- Upper face of the inner right-hand wing panel of a 150 kg unmanned cargo aircraft.
- Datum: the trailing edge, with stations in mm outboard along it. Chord is 747 at station 0 and shrinks 31 per metre. The crest is 475 ahead of the edge, 63 high at station 0, falling 5.2 per metre. The last 175 are flat at 7.5 degrees.
- The root end runs from station 18 at the nose to 247 at the trailing edge; the outer end from 1,121 to 1,298.
- It meets a lower skin on the chord plane, with bonded strips behind both seams.
- Rigid foam of 30 kg/m³ is poured behind it and bonds to it. Spars carry the wing's bending.
- At ultimate load the surface is compressed lengthwise by 0.45%.
- Sun and showers.
- 12 a year.

The spars carry the bending, so this skin only has to hold the shape and face the foam. I form it from ASA, which stands sunlight and needs one tool rather than a press.

At 0.45% strain it sees 0.0045 x 2,200 = 10 MPa. A thin face on this foam wrinkles at about 0.5 x (2,200 x 6 x 2.5)^⅓ = 16 MPa, whatever its thickness. So 0.3 mm is enough, and more would only add mass. It will dent under a thumb, and the panel has to be handled by its ends.

The surface is one unbroken piece with no openings. It stops 0.09 mm short of the chord plane so that the two halves close without fighting. The trailing edge is trimmed square, flush with the strip behind it, and both ends are cut to their slanting planes.

The model, in build123d:

```python
"""Starboard inner upper skin."""

import math
from functools import cache
from build123d import *

BOND = 0.15  # glue line
SEAM = 0.09  # each formed half stops this short of its parting plane
WING_AT = (0, 548, 776)  # the trailing edge, carried on to the centre line
INCIDENCE, ANHEDRAL, SWEEP = 6, 0.6, 14
JOINT_X, TIP_X, JOINT_GAP, ROOT_GAP = 1260, 3500, 1, 1.5
ROOT_CHORD, TIP_CHORD, TIP_STATION = 747, 640, 3450
ROOT_CREST, TIP_CREST, KEEL = 63, 45, 37  # heights over, and depth under, the chord
CREST_AHEAD, KEEL_AHEAD = 475, 500
UPPER_FLAT, UPPER_SLOPE = 175, 7.5  # the flat run before the trailing edge
LOWER_FLAT, LOWER_SLOPE = 400, 4.3
EDGE_R = 3
TAIL_RUN = 6  # a wing skin's tool runs on so far aft; the skin is trimmed square at the trailing edge, flush with its strip
SKIN_WALL = 0.3  # the spars bear the wing's bending; the skins only face the foam
SPAR_AHEAD, SPAR_UP = 475, 8
SPAR_SCREW_PITCH, JOINT_SCREW, ROOT_SCREW = 70, 1060, 170  # the last two are stations
HINGE_RIB_T = 4
LIFT_DUCT = (566, 6, 54)
SOCKET_BOX = (56, 98, 78)
SOCKET_DROP = 42
HINGE_AHEAD = 155
FIRST_HINGE = 1758
HINGE_PITCH = 832
COVE = 13
COVER_AHEAD = 300
SERVO_WINDOW, COVER_SCREWS = (92, 112), (38, 67)
SIDE_X = 206
SIDE_ANGLE = 3
BOOM_X, BOOM_AHEAD, BOOM_DROP, BOOM_TILT = 1002, 322, 126, 7.9
BOOM_W = 90
BOOM_H = 130
PYLON_T = 1.5
PYLON_EDGES = (-283, 318)
PYLON_LEAN = 12
SLOT_W = 6.4
CUT = Mode.SUBTRACT
SIDES = (1, -1)


def sin(a):
    return math.sin(math.radians(a))


def cos(a):
    return math.cos(math.radians(a))


def tan(a):
    return math.tan(math.radians(a))


def point(frame, *p):
    return (frame * Pos(*p)).position


def way(frame, *d):
    return (point(frame, *d) - frame.position).normalized()


def frame_at(origin, x, z):
    return Plane(origin, x_dir=x, z_dir=z).location


def spots(frame, places, z=0.0):
    return [frame * Pos(x, y, z) for x, y in places]


def seen_from(frame, other, *p):
    """A point of the other frame, in this frame's coordinates."""
    return point(frame.inverse() * other, *p)


def mirrored(shape):
    with BuildPart() as part:
        add(shape.mirror(Plane.YZ))
    return part.part


def rounded(corners):
    """A closed wire through (point, radius) corners."""
    ends = []
    for k, (p, r) in enumerate(corners):
        p = Vector(p)
        a, b = ((Vector(corners[(k + i) % len(corners)][0]) - p).normalized() for i in (-1, 1))
        half = a.get_angle(b) / 2
        ends.append((p + a * (r / tan(half)), p + (a + b).normalized() * (r / sin(half) - r), p + b * (r / tan(half)), r))
    edges = []
    for (start, middle, end, r), after in zip(ends, ends[1:] + ends[:1]):
        edges += [Edge.make_three_point_arc(start, middle, end)] if r else []
        edges.append(Edge.make_line(end, after[0]))
    return Wire(edges)


def outline(corners):
    """A flat face through (x, y) or (x, y, radius) corners, facing up."""
    face = Face(rounded([(c[:2], c[2] if len(c) > 2 else 0) for c in corners]))
    return face if face.normal_at().Z > 0 else -face


def spline(points):
    return Edge.make_spline([Vector(p) for p in points], parameters=list(range(len(points))))


def corners_of(x, y):
    return [(i * x, j * y) for i in SIDES for j in SIDES]


PANEL = Pos(*WING_AT) * Rot(-INCIDENCE, 0, 0) * Rot(0, ANHEDRAL, 0)  # x along the span, y along the chord
WING = PANEL * Rot(0, 0, SWEEP)  # x along the trailing edge
SPAR_TWIST = -math.degrees(math.atan(tan(ANHEDRAL) / sin(SWEEP)))  # both spars lie flat on one joiner
SPAR_IN_WING = Pos(0, -SPAR_AHEAD, SPAR_UP) * Rot(SPAR_TWIST, 0, 0)
SPAR = WING * SPAR_IN_WING
SPAR_WAY = way(SPAR, 1, 0, 0)
SIDE = frame_at((SIDE_X, 0, 0), (sin(SIDE_ANGLE), cos(SIDE_ANGLE), 0), (cos(SIDE_ANGLE), -sin(SIDE_ANGLE), 0))  # x aft, y up, z out
UPRIGHT = frame_at((0, 0, 0), (0, 1, 0), (1, 0, 0))  # for plates that stand fore and aft
BOOM = PANEL * Pos(BOOM_X, BOOM_X * tan(SWEEP) - BOOM_AHEAD, -BOOM_DROP) * Rot(BOOM_TILT, 0, 0)


def chordwise(x):
    """The upright plane along the chord at that distance from the centre line."""
    return PANEL * Pos(x, x * tan(SWEEP), 0) * UPRIGHT


ROOT_END = frame_at(point(SIDE, 200, WING_AT[2] + 50, ROOT_GAP), way(PANEL, sin(SIDE_ANGLE), cos(SIDE_ANGLE), 0), way(PANEL, cos(SIDE_ANGLE), -sin(SIDE_ANGLE), 0))
ROOT_END *= Pos(0, seen_from(ROOT_END, PANEL, 0, 0, 0).Y, 0)
INNER_END, OUTER_START, TIP_END = chordwise(JOINT_X - JOINT_GAP / 2), chordwise(JOINT_X + JOINT_GAP / 2), chordwise(TIP_X)


def crossing(plane, ahead, up=0):
    """The station at which a line along the wing meets a plane."""
    normal = way(plane, 0, 0, 1)
    return (plane.position - point(WING, 0, -ahead, up)).dot(normal) / SPAR_WAY.dot(normal)


def chord_at(s):
    return ROOT_CHORD + (TIP_CHORD - ROOT_CHORD) * s / TIP_STATION


def aerofoil(s, side, inset=0.0):
    """Two runs of (ahead, up) on the upper (1) or lower (-1) surface: from the nose to the crest, and on to the flat."""
    share, chord = s / TIP_STATION, chord_at(s)
    high, crest, flat, slope = (ROOT_CREST + (TIP_CREST - ROOT_CREST) * share, CREST_AHEAD, UPPER_FLAT, UPPER_SLOPE) if side > 0 else (KEEL, KEEL_AHEAD, LOWER_FLAT, LOWER_SLOPE)
    low, handle = flat_height(flat, slope), (crest - flat) / 3
    nose = [(chord, 0), (chord, 0.62 * high), (chord - 0.42 * (chord - crest), high), (crest, high)]
    back = [(crest, high), (crest - handle, high), (flat + handle, low + handle * tan(slope)), (flat, low)]
    runs = []
    for curve, count in ((nose, 14), (back, 5)):
        runs.append([])
        for t in (k / count for k in range(count + 1)):
            p = sum((Vector(c) * w for c, w in zip(curve, ((1 - t) ** 3, 3 * t * (1 - t) ** 2, 3 * t * t * (1 - t), t ** 3))), Vector())
            d = sum(((Vector(b) - Vector(a)) * w for a, b, w in zip(curve, curve[1:], ((1 - t) ** 2, 2 * t * (1 - t), t * t))), Vector()).normalized()
            runs[-1].append((p.X - inset * d.Y, side * (p.Y + inset * d.X)))
    return runs


def flat_height(ahead, slope):
    return EDGE_R / cos(slope) + (ahead - EDGE_R) * tan(slope)


def half_section(s, side, inset, under):
    slope = UPPER_SLOPE if side > 0 else LOWER_SLOPE
    r = EDGE_R - TAIL_RUN * sin(slope) - inset
    nose, back = ([Vector(s, -ahead, up) for ahead, up in run] for run in aerofoil(s, side, inset))
    edge = [Vector(s, TAIL_RUN - EDGE_R + r * sin(a), side * r * cos(a)) for a in (slope, 50, 90)]
    drop = Vector(0, 0, -side * under)
    rim = [edge[2], edge[2] + drop, nose[0] + drop, nose[0]]
    return Wire([spline(nose), spline(back), Edge.make_line(back[-1], edge[0]), Edge.make_three_point_arc(*edge), *(Edge.make_line(a, b) for a, b in zip(rim, rim[1:]))])


def wing_half(start, end, side, inset=0.0, under=1.0):
    """The wing over or under its chord plane, between two stations."""
    return Solid.make_loft([half_section(s, side, inset, under) for s in (start, end)], ruled=True)


HINGE_STATIONS = [FIRST_HINGE + k * HINGE_PITCH for k in range(3)]
SERVO_STATIONS = [s + HINGE_PITCH / 2 for s in HINGE_STATIONS[:2]]
SERVO_IN_WING = Pos(0, -COVER_AHEAD, -flat_height(COVER_AHEAD, LOWER_SLOPE)) * Rot(LOWER_SLOPE, 0, 0)  # z = 0 is the outside of the lower skin
PYLONS = {k: chordwise(BOOM_X + k * (BOOM_W + PYLON_T) / 2) for k in SIDES}  # 1 outboard of the boom, -1 inboard
SOCKETS = PANEL * Pos(BOOM_X, BOOM_X * tan(SWEEP) - LIFT_DUCT[0] / cos(SWEEP), -SOCKET_DROP)
SPAR_SCREWS = [s + k * SPAR_SCREW_PITCH / 2 for s in (ROOT_SCREW, JOINT_SCREW) for k in (-1, 1)]
SPAR_KEY_HOLES, KEY_HOLE_D = [point(SPAR_IN_WING, s, 0, -SPAR_UP - KEEL) for s in SPAR_SCREWS], 18
SLOT_DRILL = 6  # the router bit that trims the skins
ROUTED_R = SLOT_DRILL / 2 + 0.1


def hanger(plane):
    """The corners of a pylon plate under the wing."""
    low = [seen_from(plane, BOOM, 0, y, -BOOM_H / 2) for y in PYLON_EDGES]
    return [(low[0].X, low[0].Y, 6), (low[1].X, low[1].Y, 6), *((p.X + p.Y * tan(PYLON_LEAN + BOOM_TILT), 0) for p in low[::-1])]


def skin_openings(outer, side):
    """What is routed out of a wing skin, as faces in plan."""
    faces = []
    if outer:
        length = 2 * HINGE_PITCH - HINGE_RIB_T
        faces += [Pos(HINGE_STATIONS[1], 0) * outline([(i * length / 2, y, ROUTED_R) for i, y in ((-1, -HINGE_AHEAD - COVE), (1, -HINGE_AHEAD - COVE), (1, 12), (-1, 12))])]
    if outer and side < 0:
        faces += [Pos(s, -COVER_AHEAD) * window(*SERVO_WINDOW, 10) for s in SERVO_STATIONS]
    if not outer and side < 0:
        for k, plane in PYLONS.items():
            rear, front = (x for x, _ in hanger(plane)[2:])
            ends = [seen_from(WING, plane, x, 0, k * (PYLON_T / 2 + BOND - SLOT_W / 2)) for x in (front + 2, rear + 12)]
            middle = (ends[0] + ends[1]) / 2
            faces.append(Pos(middle.X, middle.Y) * Rot(0, 0, -SWEEP) * window(SLOT_W, (ends[1] - ends[0]).length, ROUTED_R))
        faces.append(Pos(*tuple(seen_from(WING, SOCKETS, 0, 0, 0))[:2]) * Rot(0, 0, -SWEEP) * window(*(size + 2 * BOND for size in SOCKET_BOX[:2]), 6))
        faces += [Pos(p.X, p.Y) * Face(Wire.make_circle(KEY_HOLE_D / 2)) for p in SPAR_KEY_HOLES]
    return faces


def window(w, h, r):
    return outline([(i * w / 2, j * h / 2, r) for i, j in ((1, 1), (-1, 1), (-1, -1), (1, -1))])


def skin_ends(outer):
    return (OUTER_START, TIP_END) if outer else (ROOT_END, INNER_END)


def skin_span(outer):
    start, end = skin_ends(outer)
    return crossing(start, ROOT_CHORD) - 10, crossing(end, 0) + 10


def cover_screws(s, z=0.0):
    return spots(Pos(s, 0, 0) * SERVO_IN_WING, corners_of(*COVER_SCREWS), z)


@cache
def make_wing_skin(outer, side):
    (start, end), (s0, s1) = skin_ends(outer), skin_span(outer)
    with BuildPart() as part:
        add(wing_half(s0, s1, side))
        add(wing_half(s0 - 5, s1 + 5, side, SKIN_WALL, 2), mode=CUT)
        split(bisect_by=Plane((0, 0, side * SEAM), z_dir=(0, 0, side)))
        split(bisect_by=Plane.XZ)
        split(bisect_by=Plane(WING.inverse() * start))
        split(bisect_by=Plane(WING.inverse() * end), keep=Keep.BOTTOM)
        for face in skin_openings(outer, side):
            extrude(face, 80, dir=(0, 0, side), mode=CUT)
        if outer and side < 0:
            with Locations(*(at for s in SERVO_STATIONS for at in cover_screws(s))):
                Cylinder(2, 10, mode=CUT)
    return part.part


@cache
def make_starboard_skin(outer, side):
    return mirrored(make_wing_skin(outer, side))


result = make_starboard_skin(False, 1)
```
